First segment of a cord-driven prosthetic finger or thumb. Datum: knuckle axis; x to the tip, z to the back, mm.

- Knuckle: metal fork 6 wide, head radius 9.5, pin 2.5 × 16; turns 0 to 90°. Open, the fork stops the digit on a land 3.9 × 5.8, centred at x 8.7.
- End joint at x 38: metal core 7 wide, head radius 5.5, pin 2.5 × 14; turns 72°.
- Link, 1.5 thick, from the fork at (3.7, 2.6) to the core at (39.9, −5.2). Its 2 mm rear pin, 6 long, goes in with the fork in place and needs retaining.
- Spring, 3.6 diameter, hooked on the core at (35.9, 3.1) and on a 1.5 pin 22.8 behind.
- Cord, 0.8: arrives 5.5 beside the middle, must pull 9.4 from the knuckle, then returns on the other side or ends here.
- Room: 10.7 radius at the knuckle; next finger 17.5 away.
- 30 N backward at the fingertip, x 76.
- 800 a year; sweat, rain.

Link, spring and a cord that changes sides all run inside one slim segment, which suits powder printing in PA12. The pivot holes are reamed to 2.7 mm, so the pins turn here and stay fast in the metal.

The root is 16.6 mm wide, leaving 0.9 mm to the next finger. Its 6.6 mm slot leaves cheeks 5 mm thick. The 30 N push and the link's pull give 355 N on the fork's land (3.1 N m / 8.7 mm), or 16 MPa, which PA12 bears.

Each cheek has a groove of 9 mm radius, so the cord's centre pulls at 9.4 mm. A half-round channel with a snap-in slot leads a lined cord across. Either cheek can instead take a pin and a knot well, so one shape serves a returning cord and one that ends here.

The link pin enters through a 2.3 mm hole set 1.1 mm outside its working path. Once the knuckle pin is in, the cheeks cover the link pin. A 1.7 mm hole opposite admits a punch.

The model, in build123d:

```python
"""Long phalanx."""

import math
from build123d import *

RUN = 0.2
GAP = 0.3
PIN_D = 2
PIN_SEAT = PIN_D
PIVOT_BORE = 2.7
CORD_D = 0.8
KNOT_D = 2.8
CHANNEL_D = 2.2
LONG = 38
BOSS_R, NOSE_R, NOSE_TOP, NOSE_CORNER = 10, 5.7, 6.2, 3
BOSS_W, ROOT_W, WAIST_W, NOSE_W, EDGE_R = 16.6, 16.2, 13, 14.2, 1.8
SCOOPS = [(0.54, 5, 48, 50, 7.3), (0.6, 0, 135, 30, 6.7)]  # share of the length, slope, lean from the back, radius, distance from the axis
FORK_W, CORE_W = 6, 7
CORD_Y, GROOVE_R, GROOVE_W, LOOP_SLOT = 5.5, 9, 1.4, 1.5
GROOVE_START = 175
GROOVE_END = 305
CORD_PIN_R = 7.2
CORD_PIN_ANGLE = 228
KNOT_WELL_ANGLE, KNOT_WELL_FLOOR = 192, 4  # behind the cord pin, where no cord lies on the groove
LINK_T = 1.5
CRANK_R = 4.5
CRANK_ANGLE = 35
SPRING_ANCHOR = (13.2, 5)
ANCHOR_PIN_D = 1.5
SPRING_D = 3.6
FORK_CHIN = 5.5
BEAK_R = 12
ENTRY_OFFSET, BEAK_ROOM = 1.1, (13.1, 2.7)  # the fork is pushed forward to take the crank pin
CORE_R = 5.5
ENTRY = Vector(CRANK_R + ENTRY_OFFSET, 0).rotate(Axis.Z, CRANK_ANGLE)
CORD_PIN = Vector(CORD_PIN_R, 0).rotate(Axis.Z, CORD_PIN_ANGLE)
CORD_R = GROOVE_R + CORD_D / 2
KNOT_WELL = Vector(KNOT_WELL_FLOOR + KNOT_D / 2, 0).rotate(Axis.Z, KNOT_WELL_ANGLE)
LOW = (Align.CENTER, Align.CENTER, Align.MIN)


def polar(r, angle):
    return Vector(r, 0).rotate(Axis.Z, angle)


def side(point, y=0):
    """A point of a side profile, in space."""
    point = Vector(point)
    return Vector(point.X, y, point.Y)


def across(y):
    """The side plane at y; its normal is -y."""
    return Plane.XZ.offset(-y)


LOOP = Plane(side(polar(CORD_R, GROOVE_END)), (0, -1, 0), -side(polar(1, GROOVE_END))).location


def loop_seat():
    """The half turn that leads the cord from one cheek's groove to the other's; its liner snaps in through the slot."""
    with BuildPart() as part:
        with BuildSketch(Plane.XZ):
            with Locations((CORD_Y, 0)):
                Circle(CHANNEL_D / 2)
                Rectangle(LOOP_SLOT, 2 * CHANNEL_D, align=(Align.CENTER, Align.MAX))
        revolve(axis=Axis.Z, revolution_arc=180)
    return part.part


length = LONG

with BuildPart() as part:
    with BuildSketch(Plane.XZ):
        with BuildLine():
            corner = Vector(length + NOSE_R - NOSE_CORNER, NOSE_TOP - NOSE_CORNER)
            up = math.degrees(math.atan2(corner.Y, corner.X) + math.acos((BOSS_R - NOSE_CORNER) / corner.length))
            boss = CenterArc((0, 0), BOSS_R, up, 300 - up)
            nose = CenterArc(corner, NOSE_CORNER, up, -up)
            chin = CenterArc((length, 0), NOSE_R, 0, -80)
            Line(boss @ 0, nose @ 0)
            Line(nose @ 1, chin @ 0)
            Spline(chin @ 1, (length / 2, -6.6), boss @ 1, tangents=(chin % 1, -(boss % 1)))
        make_face()
    extrude(amount=ROOT_W, both=True)
    with BuildSketch():
        with BuildLine():
            flank = Spline((3, ROOT_W / 2), (0.56 * length, WAIST_W / 2), (length - 1, NOSE_W / 2), tangents=((1, 0), (1, 0)))
            Line((-2 * BOSS_R, ROOT_W / 2), flank @ 0)
            Line(flank @ 1, (length + BOSS_R, NOSE_W / 2))
            mirror(about=Plane.XZ)
            for x, wide in ((-2 * BOSS_R, ROOT_W), (length + BOSS_R, NOSE_W)):
                Line((x, -wide / 2), (x, wide / 2))
        make_face()
    extrude(amount=2 * BOSS_R, both=True, mode=Mode.INTERSECT)
    fillet(part.edges().filter_by(lambda e: abs(e.center().Y) > CORE_W / 2), EDGE_R)
    with BuildSketch(Plane.XZ):
        Circle(BOSS_R - EDGE_R - GAP)
    extrude(amount=BOSS_W / 2, both=True)
    # Scoops that narrow the back and the underside at the waist
    for share, slope, lean, radius, distance in SCOOPS:
        with Locations(*[Pos(share * length, 0, 0) * Rot(0, slope, 0) * Rot(hand * lean, 0, 0) * Pos(0, 0, radius + distance) * Rot(90, 0, 0) for hand in (1, -1)]):
            Cylinder(radius, 2 * ROOT_W, mode=Mode.SUBTRACT)
    # Slots for fork and core; the ledge stops extension, the heel flexion
    with BuildSketch(Plane.XZ):
        with BuildLine():
            ledge = FORK_CHIN + GAP
            heel = (FORK_CHIN, -math.sqrt(ledge ** 2 - FORK_CHIN ** 2))
            crown = CenterArc((0, 0), BEAK_R + GAP, 19, 25)
            Polyline(crown @ 1, ((crown @ 1).X, 12), (-12, 12), (-12, -12), (FORK_CHIN, -12), heel)
            RadiusArc(heel, (ledge, 0), -ledge)
            Polyline((ledge, 0), (BEAK_ROOM[0], 0), BEAK_ROOM, crown @ 0)
        make_face()
    extrude(amount=FORK_W / 2 + GAP, both=True, mode=Mode.SUBTRACT)
    with BuildSketch(Plane.XZ):
        with Locations((length, 0)):
            Circle(CORE_R + GAP)
            Polygon((-4.9, 9), (-4.9, 2), (-8, -1), (-12, -10), (8, -10), (8, 9), align=None)
    extrude(amount=CORE_W / 2 + GAP, both=True, mode=Mode.SUBTRACT)
    with BuildSketch(Plane.XZ):  # lane of the link
        Polygon((4, -1.6), (length - 8, -6), (length - 2, -6), (length - 2, 3), (4, 6), align=None)
    extrude(amount=LINK_T / 2 + GAP, both=True, mode=Mode.SUBTRACT)
    with BuildSketch(Plane.XZ):  # lane of the spring
        Polygon((6, 2.4), (length - 2, 0.4), (length - 2, 5.85), (6, 7.4), align=None)
    extrude(amount=SPRING_D / 2 + GAP, both=True, mode=Mode.SUBTRACT)
    # Cord groove and anchor in either cheek: a tied cord passes under the cord pin, and its knot lies in the well behind
    with BuildSketch(across(CORD_Y), across(-CORD_Y)):
        Polygon((0, 0), *[polar(2 * BOSS_R, a) for a in (GROOVE_START, (GROOVE_START + GROOVE_END) / 2, GROOVE_END)], align=None)
        Circle(GROOVE_R, mode=Mode.SUBTRACT)
        with Locations(polar(CORD_PIN_R + 2, CORD_PIN_ANGLE)):
            SlotCenterToCenter(4, PIN_D + 2 * (CORD_D + GAP), rotation=CORD_PIN_ANGLE)
        SlotCenterPoint((CORD_PIN + KNOT_WELL) / 2, KNOT_WELL, 3 * CORD_D)
    extrude(amount=GROOVE_W / 2, both=True, mode=Mode.SUBTRACT)
    with Locations(*[Plane(side(polar(KNOT_WELL_FLOOR, KNOT_WELL_ANGLE), cheek * (CORD_Y + RUN)), z_dir=side(KNOT_WELL)) for cheek in (1, -1)]):
        Cylinder((KNOT_D + RUN) / 2, BOSS_R, align=LOW, mode=Mode.SUBTRACT)
    add(LOOP * loop_seat(), mode=Mode.SUBTRACT)
    with BuildSketch(Plane.XZ):
        with Locations(SPRING_ANCHOR):  # right through, so that the pin can be punched out
            Circle(ANCHOR_PIN_D / 2)
        with Locations((0, 0), (length, 0)):
            Circle(PIVOT_BORE / 2)
        with Locations(CORD_PIN):
            Circle(PIN_SEAT / 2)
    extrude(amount=ROOT_W, both=True, mode=Mode.SUBTRACT)
    # Ways for the crank pin and for the punch that drives it out; they lie outside its path, so that the cheeks keep it in
    for d, hand in ((PIN_D + GAP, 1), (PIN_D - GAP, -1)):
        with BuildSketch(Plane.XZ):
            with Locations(ENTRY):
                Circle(d / 2)
        extrude(amount=hand * ROOT_W, mode=Mode.SUBTRACT)

result = part.part
```
